The core of a small wheel roller: it joins a moulded plastic tyre to the roller's bearings. Measure from its middle.
- The roller turns on a fixed pin, 6 mm across, held between two brackets 51 mm apart.
- It runs on two flanged dry bushes, one pressed in at each end: 8 mm outside, 8 mm long overall, with a flange 12 mm across and 1 mm thick that runs against the bracket.
- Leave 0.4 mm of end play in total.
- The tyre is moulded directly onto the outside. It is 22 mm across in the middle and 15.6 mm at its ends, 23.7 mm from the middle, and needs at least 2.5 mm of plastic there.
- The tyre must not shift along it.
- Radial load: up to 600 N, or 850 N in a hard stop, in dust.
- 3,200 are needed a year.

The length follows from the brackets: 51 less two 1 mm flanges and 0.4 mm of play gives 48.6 mm. The tyre's ends allow at most 10.6 mm outside, so I take 10 mm, a stock bar size.

It is turned from free-cutting steel, which suits 3,200 small pieces, and blackened. A 6.5 mm bore runs right through and clears the pin. Each end is opened to 8 mm for its bush, with a lead-in for pressing. That leaves 1 mm of wall round the bush.

Three grooves, 3 mm wide and 0.75 mm deep, key the tyre. They sit at the middle and 13 mm each side, where the bore is still 6.5 mm and the wall under them is 1 mm. Over a bush seat the same groove would leave only 0.25 mm. The outer grooves end 1.8 mm short of the seats.

The part in CadQuery (millimetres):

```python
"""Roller sleeve."""

import cadquery as cq

LEAD_IN = 0.5
SLEEVE_D = 10
SLEEVE_BORE = 6.5
PIN_D = 6
PIN_L = 51
ROLLER_BUSH, ROLLER_PLAY = (PIN_D, 8, 8, 12), 0.4  # bore, outside, length, flange
BUSH_RIM = 1  # a composite bush's wall and flange
SLEEVE_L = PIN_L - 2 * BUSH_RIM - ROLLER_PLAY
SLEEVE_GROOVES, SLEEVE_GROOVE_W, SLEEVE_GROOVE_D = (-13, 0, 13), 3, 8.5  # key the tyre


def turned(*outline):
    """Revolves an outline of (diameter, z) about z."""
    return (
        cq.Workplane("XZ")
        .polyline([(d / 2, z) for d, z in outline])
        .close()
        .revolve(360, (0, 0), (0, 1))
    )


def seat(d, depth, end):
    """A bore with a lead-in."""
    return turned(
        (0, end - depth),
        (d, end - depth),
        (d, end - LEAD_IN),
        (d + 2 * LEAD_IN, end),
        (0, end),
    )


def make_roller_sleeve():
    end = SLEEVE_L / 2
    grooves = [
        p
        for z in SLEEVE_GROOVES
        for p in (
            (SLEEVE_D, z - SLEEVE_GROOVE_W / 2),
            (SLEEVE_GROOVE_D, z - SLEEVE_GROOVE_W / 2),
            (SLEEVE_GROOVE_D, z + SLEEVE_GROOVE_W / 2),
            (SLEEVE_D, z + SLEEVE_GROOVE_W / 2),
        )
    ]
    bush_seat = seat(ROLLER_BUSH[1], ROLLER_BUSH[2], end)
    return (
        turned(
            (SLEEVE_BORE, -end),
            (SLEEVE_D, -end),
            *grooves,
            (SLEEVE_D, end),
            (SLEEVE_BORE, end),
        )
        .cut(bush_seat)
        .cut(bush_seat.mirror("XY"))
    )


result = make_roller_sleeve()
```
